When a steriliser's safety valve opens, its steam must leave under the machine and not in the cabinet or at someone's hand. Design the pipe that leads it there.

The datum is the valve's upright axis at the height of its outlet. The outlet points to the right and is a compression socket for 16 mm pipe: its mouth is 40 mm from the axis, its inner shoulder 22 mm, and the passage behind it 13 mm wide. The steel tray under the machine has a 20 mm hole 100 mm to the right of the axis. The tray's underside is 534.5 mm below the outlet, and the floor 609.5 mm below.

The pipe is already on the valve when the vessel is lowered straight down into the frame, so it has to find the hole by itself.

The flow is 2.1 g/s of steam, at little above air pressure but at 100 °C or more. No water may stand in the pipe. We build 600 machines a year.

Steam has to go 100 mm sideways and then straight down through a hole, which takes one bend. I use 16 × 1.5 mm tube in 304 stainless, because it fits the valve's compression socket and hot condensate won't rust it.

The bore is 13 mm, the same as the valve's passage. At air pressure 2.1 g/s is about 3.5 l/s, or 26 m/s in 133 mm², so a pipe this short puts little back pressure on the valve.

The bend has a 40 mm centreline radius, 2.5 times the diameter. It leaves 38 mm straight at the valve: 18 mm goes into the socket and 20 mm stays free for the nut.

From the bend the pipe drops vertically, so condensate runs out. In the tray's hole the end has 2 mm free all round, but that isn't enough for it to find the hole by itself: half a degree of error in the bend, which is usual, moves the end 4.5 mm, and it lands on the tray. So the last 16 mm of the pipe is swaged to a nose, 8 mm wide outside at its tip, which enters the hole when it is up to 6 mm off. An end that is 4.5 mm off then has to spring 2.5 mm aside, which takes less than 20 N and doesn't strain the valve. The pipe must not be bent true on the valve, because that would strain it. The nose's 5 mm mouth lets the condensate out, but alone it would drive the steam to about 180 m/s and hold back the valve. So a 9 mm hole goes across the nose from left to right, just below the tray. Its two openings and the mouth make 147 mm², more than the bore's 133 mm². Most of the steam leaves by the two side openings. Their upper edges are only 4.5 mm below the tray, but the steam's speed carries it past the gap round the pipe, which keeps it out of the cabinet. The pipe stops 20 mm below the tray and 55 mm above the floor, so the outlet stays open.

The part in build123d (millimetres):

```python
"""Discharge pipe."""

from math import radians, sin, tan
from build123d import *

STAND_OFF = 1.5  # the safety valve's taper thread leaves it this far above the socket it screws into
PIPE_D = 16
PIPE_WALL = 1.5
PIPE_BEND = 40
RELIEF_Z = 470
RELIEF_RISE = 80
BLOW_H, BLOW_SEAT, BLOW_X, BLOW_END = 30, 22, 100, 55  # the safety valve blows off through a pipe that ends under the base
NOSE_D, NOSE_L = 8, 16  # the swaged end finds the hole in the base
VENT_D, VENT_Z = 9, 11  # a hole across the nose, and its height above the tip: with the mouth it passes more than the bore
UNION_L = 38
UNION_SEAT = 10
RELIEF_TOP = RELIEF_Z + RELIEF_RISE - UNION_SEAT + UNION_L


def path(points, close=False):
    """Straight lines through (x, y), rounded where a point has a radius as its third number."""
    edges, ends = [], [Vector(*p[:2]) for p in points]
    for i, p in enumerate(points):
        if len(p) == 2:
            edges.append([ends[i]])
            continue
        a, b = ((ends[k % len(ends)] - ends[i]).normalized() for k in (i - 1, i + 1))
        half = radians(a.get_angle(b)) / 2
        edges.append([ends[i] + a * p[2] / tan(half), ends[i] + (a + b).normalized() * p[2] * (1 / sin(half) - 1), ends[i] + b * p[2] / tan(half)])
    lines = [Edge.make_line(a[-1], b[0]) for a, b in zip(edges, edges[1:] + edges[:close])]
    return Wire(lines + [Edge.make_three_point_arc(*e) for e in edges if len(e) == 3])


BLOW_TIP = BLOW_END - RELIEF_TOP - STAND_OFF - BLOW_H
BLOW_PIPE = [(BLOW_SEAT, 0), (BLOW_X, 0, PIPE_BEND), (BLOW_X, BLOW_TIP + NOSE_L)]
points = BLOW_PIPE
d = PIPE_D
wall = PIPE_WALL

line = Plane.XZ * path(points)
with BuildPart() as pipe:
    with BuildSketch(Plane(line @ 0, z_dir=line % 0)):
        Circle(d / 2)
        if wall:
            Circle(d / 2 - wall, mode=Mode.SUBTRACT)
    sweep(path=line)
    tip = Pos(BLOW_X, 0, BLOW_TIP)
    add(tip * Solid.make_cone(NOSE_D / 2, d / 2, NOSE_L))
    add(tip * Solid.make_cone(NOSE_D / 2 - wall, d / 2 - wall, NOSE_L), mode=Mode.SUBTRACT)
    with Locations((BLOW_X, 0, BLOW_TIP + VENT_Z)):
        Cylinder(VENT_D / 2, 2 * d, rotation=(0, 90, 0), mode=Mode.SUBTRACT)

result = pipe.part
```
